When a child pushes a driven toy by hand, its gear train must give way before a tooth breaks. This is the last gear of that train, which also forms one side of the slipping clutch.

- It meshes with a 10-tooth nylon pinion of module 0.5, 20° pressure angle, profile shift +0.3, at 9.6 mm between centres. The ratio is 2.8.
- It slides and turns on a nylon sleeve 5.0 mm across.
- On one side, a disc of 10 mm carries six radial teeth, 0.5 mm high and 0.9 mm wide at the crest, with flanks at 55° to its face. They end 4.8 mm from the centre, just short of the disc's rim, and must engage fully.
- A spring on the other side pushes with about 8.4 N. The clutch slips at about 70 mN m, and the gear then moves 0.5 mm along the sleeve.
- It runs at about 100 rpm in a closed, greased case.
- 200,000 a year.

A ratio of 2.8 to a 10-tooth pinion asks for 28 teeth. Their profile shift of −0.3 balances the pinion's +0.3, and their tips are slightly long, so that the mesh holds when the bearings have play.

I choose acetal because both the pinion and the sleeve are nylon: the unlike pair runs quietly and wears little. At slip the teeth carry 70 mN m / 7 mm = 10 N, which is light for a face 2.9 mm wide.

The bore is 5.1 mm, 0.1 mm over the sleeve, so the gear can slide when the clutch rides out. Six notches in one face match the disc's teeth with 0.03 mm to spare. They end 4.9 mm from the centre, inside the root circle at 6.2 mm, so they do not cut into the gear teeth.

Gear and clutch face come out of one mould in one shot, with no second piece to fix.

The model, in FreeCAD:

```python
"""Output gear."""

import math
import FreeCAD as App
import Part
from FreeCAD import Vector

PLAY = 0.1  # the bore is this much larger than the sleeve that it slides and turns on
MODULE = 0.5
SHIFT = 0.3
LONG_TIPS = 0.15
BACKLASH = 0.02
STAGES = ((8, 28), (10, 30), (10, 30), (10, 28))  # teeth of pinion and wheel, from the motor on
OUTPUT_FACE = 2.9
CLUTCH_D, CLUTCH_HUB_D, CLUTCH_TEETH, CLUTCH_RISE = 10, 5, 6, 0.5


def tan(degrees):
    return math.tan(math.radians(degrees))


def polar(length, degrees):
    return Vector(length * math.cos(math.radians(degrees)), length * math.sin(math.radians(degrees)), 0)


def toothed(teeth, shift):
    """The outline of a spur gear with 20 degree involute teeth."""
    pitch = MODULE * teeth / 2
    base, tip, root = pitch * math.cos(math.radians(20)), pitch + MODULE * (1 + shift + LONG_TIPS * (shift < 0)), pitch - MODULE * (1.25 - shift)

    def half_angle(r):
        roll = math.acos(min(base / r, 1))
        return math.degrees((MODULE * (math.pi / 2 + 2 * shift * tan(20)) - BACKLASH) / (2 * pitch) + tan(20) - math.radians(20) - math.tan(roll) + roll)

    start, edges = max(base, root), []
    flank = (start, (start + tip) / 2, tip)
    for k in range(teeth):
        mid, after = 360 * k / teeth, 360 * (k + 1) / teeth
        rising = [polar(r, mid - half_angle(r)) for r in flank]
        falling = [polar(r, mid + half_angle(r)) for r in reversed(flank)]
        if root < start:
            edges.append(Part.LineSegment(polar(root, mid - half_angle(start)), rising[0]).toShape())
        edges.append(Part.Arc(*rising).toShape())
        edges.append(Part.LineSegment(rising[-1], falling[0]).toShape())
        edges.append(Part.Arc(*falling).toShape())
        if root < start:
            edges.append(Part.LineSegment(falling[-1], polar(root, mid + half_angle(start))).toShape())
        edges.append(Part.LineSegment(polar(root, mid + half_angle(start)), polar(root, after - half_angle(start))).toShape())
    return Part.Face(Part.Wire(edges))


def bore(d, length):
    """A plain bore up from z = 0, with a lead-in."""
    lead_in = Part.makeCone(d / 2 + 0.2, d / 2, 0.2)
    return lead_in.fuse(Part.makeCylinder(d / 2, length - 0.2, Vector(0, 0, 0.2)))


def clutch_teeth(grow=0):
    """Radial teeth on z = 0 whose flanks, at 55 degrees, ride out of the output gear at about 70 mN m."""
    top = 0.45 + grow
    foot = top + (CLUTCH_RISE + 0.1) / tan(55)
    x = CLUTCH_HUB_D / 2 - 0.5
    corners = ((-foot, -0.1), (foot, -0.1), (top, CLUTCH_RISE + grow), (-top, CLUTCH_RISE + grow), (-foot, -0.1))
    outline = Part.makePolygon([Vector(x, y, z) for y, z in corners])
    tooth = Part.Face(outline).extrude(Vector((CLUTCH_D - CLUTCH_HUB_D) / 2 + 0.3 + 3 * grow, 0, 0))
    return [tooth.rotated(Vector(0, 0, 0), Vector(0, 0, 1), 360 * k / CLUTCH_TEETH) for k in range(CLUTCH_TEETH)]


gear = toothed(STAGES[3][1], -SHIFT).extrude(Vector(0, 0, OUTPUT_FACE))
gear = gear.cut(bore(CLUTCH_HUB_D + PLAY, OUTPUT_FACE))
gear = gear.cut(clutch_teeth(0.03))

result = gear
Part.show(result)
```
